A pick-and-place robot needs a replaceable bellows suction cup that holds 16 N at 0.6 bar of vacuum, withstands 0.9 bar, closes by at least 4 mm and springs open when vented. It is pushed by hand onto an earthed fitting: measured down from the fitting's flat shoulder, a stem of 5.2 to 5.3 mm diameter runs to 4.4 mm and a button of 7.2 mm diameter from there to 5.9 mm, with a coned nose and a 4 mm air passage that must stay open. Neighbouring cups stand at 30 mm pitch, the work lies at most 15 mm below the shoulder, the air is at 10 to 50 °C, the board is abrasive, static must drain to the fitting through 10³ to 10⁹ ohms, and 20,000 are needed a year.

Holding 16 N at 0.6 bar takes 267 mm², a circle of 18.4 mm. A 26 mm lip over a 14.2 mm waist opening puts that circle well inside the edge and leaves room at 30 mm pitch.

In 13.5 mm of height there is space for one fold. Its lower cone is 0.8 mm thick so that it bends easily, a 1.1 mm bead stiffens the rim, and the bends are rounded against cracking. Eight bumps keep the closed fold from lying flat on the lip.

The 4.8 mm throat stretches 8% over the stem to seal. It ends 0.8 mm above the button, so it can snap free behind it, and a 9 mm pocket holds the button.

Semi-conductive TPU of 60 Shore A resists wear and drains static. It is injection moulded in one piece, and the soft waist stretches 34% to come off the core that forms the chamber.

The part in FreeCAD (millimetres):

```python
"""Cup. Z runs up from the lip's sealing land at 0; the fitting's shoulder rests on the neck's top face, at 13.5."""

import FreeCAD as App
import Part
from FreeCAD import Vector
from math import radians, sin, sqrt, tan

HEIGHT = 13.5
NECK_D = 15
NECK_BLEND = 3
MOUTH_D = 6
MOUTH_DEPTH = 1.2
MOUTH_FILLET = 0.4
LEDGE = 0.2  # wide and deep: it slopes, so that the button slides over it
LEDGE_ROUND = 0.3
LEAD_IN = 1.5  # depth of the cone from the ledge to the throat
THROAT_D = 4.8
THROAT_LENGTH = 0.7  # it ends 0.8 above the seated button, which drags it along before it snaps free
THROAT_BLEND = 1
POCKET_D = 9  # room for the throat to bend aside
POCKET_DEPTH = 1.9
POCKET_FILLET = 0.5
FOLD_D = 23
FOLD_Z = 6.8
FOLD_SLOPE = 33
FOLD_ROUND = 1
BEAD = 1.1
WAIST_ROUND = 1.2
STEP_D = 16.5  # the small ring step in the waist, just above the lip
STEP_Z = 4.3
STEP_ROUND = 0.5  # crest and both blends: the wall bends here, and a notch would crack
WALL = 0.8  # of the lower cone; it grows to 1 at the waist
GROOVE_ROUND = 0.5  # inside the fold
ROOF_SLOPE = 25  # the upper cone thickens toward the neck
ROOF_BLEND = 2
LIP_D = 26
LIP_EDGE = 0.75
LIP_SLOPE = 26
LIP_UNDER_SLOPE = 24  # the lip thins toward its edge
LIP_LAND = 0.3  # the sealing land
BUMPS = 8
BUMP_CIRCLE_D = 21.6
BUMP_LENGTH = 1.9  # along the circle
BUMP_WIDTH = 1.6
BUMP_HEIGHT = 0.4
LEDGE_Z = HEIGHT - MOUTH_DEPTH
THROAT_Z = LEDGE_Z - LEDGE - LEAD_IN
POCKET_Z = THROAT_Z - THROAT_LENGTH
ROOF_Z = POCKET_Z - POCKET_DEPTH


def at_radius(point, slope, r):
    """The point at that radius on the cone that rises from point toward the axis."""
    return Vector(r, 0, point.z + (point.x - r) * tan(radians(slope)))


def at_height(point, slope, z):
    """The point at that height on the same cone."""
    return Vector(point.x - (z - point.z) / tan(radians(slope)), 0, z)


def waist(lip, lip_slope, fold):
    """The point where a cone of the lip meets a lower cone of the fold."""
    gap = at_radius(fold, -FOLD_SLOPE, lip.x).z - lip.z
    return at_radius(lip, lip_slope, lip.x - gap / (tan(radians(lip_slope)) + tan(radians(FOLD_SLOPE))))


LIP_TOP = Vector(LIP_D / 2, 0, LIP_EDGE)
RIM = Vector(FOLD_D / 2, 0, FOLD_Z)
WAIST = waist(LIP_TOP, LIP_SLOPE, RIM)
NECK_ROOT = at_radius(RIM, FOLD_SLOPE, NECK_D / 2)
NECK_TOP = Vector(NECK_D / 2, 0, HEIGHT)
LIP_SEAL = Vector(LIP_D / 2 - LIP_LAND, 0, 0)
GROOVE = Vector(FOLD_D / 2 - WALL / sin(radians(FOLD_SLOPE)), 0, FOLD_Z)
INNER_WAIST = waist(LIP_SEAL, LIP_UNDER_SLOPE, GROOVE)
ROOF_EDGE = at_height(GROOVE, ROOF_SLOPE, ROOF_Z)
ROOF_CENTRE = Vector(0, 0, ROOF_Z)
MOUTH_FOOT = Vector(MOUTH_D / 2, 0, LEDGE_Z)
MOUTH_TOP = Vector(MOUTH_D / 2, 0, HEIGHT)
LEDGE_EDGE = Vector(MOUTH_D / 2 - LEDGE, 0, LEDGE_Z - LEDGE)
THROAT_TOP = Vector(THROAT_D / 2, 0, THROAT_Z)
THROAT_FOOT = Vector(THROAT_D / 2, 0, POCKET_Z)
POCKET_EDGE = Vector(POCKET_D / 2, 0, POCKET_Z)
POCKET_FOOT = Vector(POCKET_D / 2, 0, ROOF_Z)


def arc(centre, start, end):
    """The start, middle and end of the short arc around centre."""
    middle = centre + (start + end - centre * 2).normalize() * (start - centre).Length
    return start, middle, end


def fillet(before, corner, after, radius):
    """The arc that rounds a corner of a half section."""
    a = (before - corner).normalize()
    b = (after - corner).normalize()
    half = a.getAngle(b) / 2
    centre = corner + (a + b).normalize() * (radius / sin(half))
    reach = radius / tan(half)
    return arc(centre, corner + a * reach, corner + b * reach)


def turned(*path):
    """The solid of a half section, given as points and arcs that straight lines join."""
    edges = []
    last = path[-1]
    for item in path:
        is_arc = isinstance(item, tuple)
        start = item[0] if is_arc else item
        if (start - last).Length > 1e-6:
            edges.append(Part.LineSegment(last, start).toShape())
        if is_arc:
            edges.append(Part.Arc(*item).toShape())
        last = item[2] if is_arc else item
    return Part.Face(Part.Wire(edges)).revolve(Vector(0, 0, 0), Vector(0, 0, 1), 360)


# A bump is the cap of an ovoid that is sunk into the lip
ovoid_r = (BUMP_WIDTH**2 / 4 + BUMP_HEIGHT**2) / (2 * BUMP_HEIGHT)
ovoid_centre = Vector(0, 0, BUMP_HEIGHT - ovoid_r)
ovoid_end = Vector(0, ovoid_r * BUMP_LENGTH / BUMP_WIDTH, 0)
ellipse = Part.Ellipse(ovoid_centre + ovoid_end, ovoid_centre + Vector(ovoid_r, 0, 0), ovoid_centre)
half_ellipse = Part.ArcOfEllipse(ellipse, 0, radians(180)).toShape()
chord = Part.LineSegment(ovoid_centre - ovoid_end, ovoid_centre + ovoid_end).toShape()
bump = Part.Face(Part.Wire([half_ellipse, chord])).revolve(ovoid_centre, Vector(0, 1, 0), 360)

# Waist, with the ring step blended into its round
waist_start, _, waist_end = waist_arc = fillet(LIP_TOP, WAIST, RIM, WAIST_ROUND)
waist_centre = Part.Arc(*waist_arc).toShape().Curve.Center
step_centre = Vector(STEP_D / 2 - STEP_ROUND, 0, STEP_Z)
distance = (step_centre - waist_centre).Length
inward = (step_centre - waist_centre).normalize()
upward = Vector(inward.z, 0, -inward.x)
blend_r = WAIST_ROUND - STEP_ROUND  # from the waist's centre to the centres of the blends
along = (distance**2 + blend_r**2 - (2 * STEP_ROUND) ** 2) / (2 * distance)
across = sqrt(blend_r**2 - along**2)
low_centre = waist_centre + inward * along - upward * across
high_centre = waist_centre + inward * along + upward * across
low_start = waist_centre + (low_centre - waist_centre) * (WAIST_ROUND / blend_r)
high_end = waist_centre + (high_centre - waist_centre) * (WAIST_ROUND / blend_r)
crest_start = (low_centre + step_centre) * 0.5
crest_end = (high_centre + step_centre) * 0.5

# Fold, with the bead around its rim
rim_start, _, rim_end = rim_arc = fillet(WAIST, RIM, NECK_ROOT, FOLD_ROUND)
rim_centre = Part.Arc(*rim_arc).toShape().Curve.Center
bead_root = rim_centre.x + sqrt(FOLD_ROUND**2 - BEAD**2 / 4)
bead_r = FOLD_D / 2 - BEAD / 2
bead_bottom = FOLD_Z - BEAD / 2
bead_top = FOLD_Z + BEAD / 2

cup = turned(
    Vector(0, 0, 0),
    Vector(LIP_D / 2, 0, 0),
    LIP_TOP,
    arc(waist_centre, waist_start, low_start),
    arc(low_centre, low_start, crest_start),
    arc(step_centre, crest_start, crest_end),
    arc(high_centre, crest_end, high_end),
    arc(waist_centre, high_end, waist_end),
    arc(rim_centre, rim_start, Vector(bead_root, 0, bead_bottom)),
    (Vector(bead_r, 0, bead_bottom), RIM, Vector(bead_r, 0, bead_top)),
    arc(rim_centre, Vector(bead_root, 0, bead_top), rim_end),
    fillet(RIM, NECK_ROOT, NECK_TOP, NECK_BLEND),
    NECK_TOP,
    Vector(0, 0, HEIGHT),
)

# Bumps, square to the lip and evenly spaced
bump = bump.rotated(Vector(0, 0, 0), Vector(0, 1, 0), LIP_SLOPE)
bump = bump.translated(at_radius(LIP_TOP, LIP_SLOPE, BUMP_CIRCLE_D / 2))
cup = cup.multiFuse([bump.rotated(Vector(0, 0, 0), Vector(0, 0, 1), (i + 0.5) * 360 / BUMPS) for i in range(BUMPS)])

# Vacuum chamber
chamber = turned(
    Vector(0, 0, 0),
    LIP_SEAL,
    fillet(LIP_SEAL, INNER_WAIST, GROOVE, WAIST_ROUND + WALL),
    fillet(INNER_WAIST, GROOVE, ROOF_EDGE, GROOVE_ROUND),
    fillet(GROOVE, ROOF_EDGE, ROOF_CENTRE, ROOF_BLEND),
    ROOF_CENTRE,
)
cup = cup.cut(chamber)

# Bore: pocket, throat, lead-in, ledge and mouth
bore = turned(
    ROOF_CENTRE,
    POCKET_FOOT,
    fillet(POCKET_FOOT, POCKET_EDGE, THROAT_FOOT, POCKET_FILLET),
    THROAT_FOOT,
    fillet(THROAT_FOOT, THROAT_TOP, LEDGE_EDGE, THROAT_BLEND),
    fillet(THROAT_TOP, LEDGE_EDGE, MOUTH_FOOT, LEDGE_ROUND),
    fillet(LEDGE_EDGE, MOUTH_FOOT, MOUTH_TOP, MOUTH_FILLET),
    MOUTH_TOP,
    Vector(0, 0, HEIGHT),
)
cup = cup.cut(bore)

result = cup
Part.show(result)
```
